This wheel drives the hollow input sleeve of a robot's base reducer. Heights count from the reducer's end face, which turns at another speed. The sleeve stands 3 mm proud, is 72 mm outside and 44 mm inside, and has six M4 threads, 12 mm deep, on a 63 mm circle. The motor's pinion has 22 teeth of module 1.5, lies 78 mm off the axis, and has its teeth from 5 to 20 mm up. The reduction should be about 3.7. A cable tube of 40 mm passes through the middle; a lip seal of 40 × 52 × 7 mm has to keep the grease off it and turn with the wheel. The grease room is 132 mm across and 23 mm high. Peak torque is 27 N m, at up to 1,120 rpm, reversing constantly. Yearly need: 1,500.

At 78 mm between centres and module 1.5, the two gears share 104 teeth, which leaves 82 for this one and a ratio of 3.73. The tip circle is 126 mm, 3 mm clear of the room all round. Peak tooth force is only 27 / 0.0615 = 440 N, so wear under constant reversing decides the material: 16MnCr5, turned, hobbed, case-hardened, and ground in its seat.

The teeth are 14 mm wide and start 5 mm up, level with the pinion's. Below them a hub of 82 mm reaches down to 0.5 mm above the reducer's face, and its 72 mm recess centres on the sleeve. Six M4 screws sit in counterbores, so no head stands above the teeth. The top of the bore is opened to 52 mm, 7 mm deep, for the seal; below it the 44 mm bore clears the tube by 2 mm.

The part in CadQuery (millimetres):

```python
"""Centre gear. The reducer's end face lies at z = 130."""

import math
import cadquery as cq

LEAD_IN = 0.5
CLEAR = {3: 3.4, 4: 4.5, 5: 5.5, 6: 6.6, 8: 9, 10: 11}
BACKLASH = 0.08

J1_TOP = 130
J1_INPUT, J1_HOLLOW, J1_INPUT_RING = 72, 44, 63
J1_MODULE, J1_WHEEL, J1_GEAR = 1.5, 82, (135, 149)
TUBE_D = 40
INPUT_TOP, J1_SEAL = J1_TOP + 3, (TUBE_D, 52, 7)


def polar(r, degrees):
    return (r * math.cos(math.radians(degrees)), r * math.sin(math.radians(degrees)))


def involute(module, teeth, r, backlash):
    """Half the angle of a 20 degree tooth at radius r, in degrees."""
    pitch, pressure = module * teeth / 2, math.radians(20)
    roll = math.acos(min(pitch * math.cos(pressure) / r, 1))
    return math.degrees((math.pi * module / 2 - backlash) / (2 * pitch) + math.tan(pressure) - pressure - math.tan(roll) + roll)


def tooth_gaps(module, teeth, start, end):
    """What the hob takes; a gap lies on the x axis."""
    pitch = module * teeth / 2
    root, tip = pitch - 1.25 * module, pitch + module
    foot, middle, crest = (involute(module, teeth, r, BACKLASH) for r in (root, pitch, tip))
    step = 360 / teeth

    gaps = (
        cq.Workplane("XY", origin=(0, 0, start))
        .circle(module * (teeth + 4) / 2)
        .moveTo(*polar(root, step / 2 - foot))
    )
    for k in range(teeth):
        a = (k + 0.5) * step
        gaps = (
            gaps.threePointArc(polar(pitch, a - middle), polar(tip, a - crest))
            .threePointArc(polar(tip, a), polar(tip, a + crest))
            .threePointArc(polar(pitch, a + middle), polar(root, a + foot))
            .threePointArc(polar(root, a + step / 2), polar(root, a + step - foot))
        )
    return gaps.close().extrude(end - start)


bottom, (shoulder, top) = J1_TOP + 0.5, J1_GEAR
seal_floor = top - J1_SEAL[2]
hub_r, tip_r = 82 / 2, J1_MODULE * (J1_WHEEL + 2) / 2
input_r, hollow_r, seal_r = J1_INPUT / 2, J1_HOLLOW / 2, J1_SEAL[1] / 2

# Half section (radius, level): up the outside, then down the inside
section = [
    (hub_r - LEAD_IN, bottom),
    (hub_r, bottom + LEAD_IN),
    (hub_r, shoulder),
    (tip_r - LEAD_IN, shoulder),
    (tip_r, shoulder + LEAD_IN),
    (tip_r, top - LEAD_IN),
    (tip_r - LEAD_IN, top),
    (seal_r + LEAD_IN, top),
    (seal_r, top - LEAD_IN),
    (seal_r, seal_floor),
    (hollow_r + LEAD_IN, seal_floor),
    (hollow_r, seal_floor - LEAD_IN),
    (hollow_r, INPUT_TOP + LEAD_IN),
    (hollow_r + LEAD_IN, INPUT_TOP),
    (input_r, INPUT_TOP),
    (input_r, bottom + LEAD_IN),
    (input_r + LEAD_IN, bottom),
]
gear = cq.Workplane("XZ").polyline(section).close().revolve(360, (0, 0, 0), (0, 1, 0))

# Counterbored screw holes
gear = (
    gear.faces(">Z")
    .workplane(origin=(0, 0, top))
    .polarArray(J1_INPUT_RING / 2, 30, 360, 6)
    .cboreHole(CLEAR[4], 8, 4.5)
)

gear = gear.cut(tooth_gaps(J1_MODULE, J1_WHEEL, *J1_GEAR))

result = gear
```
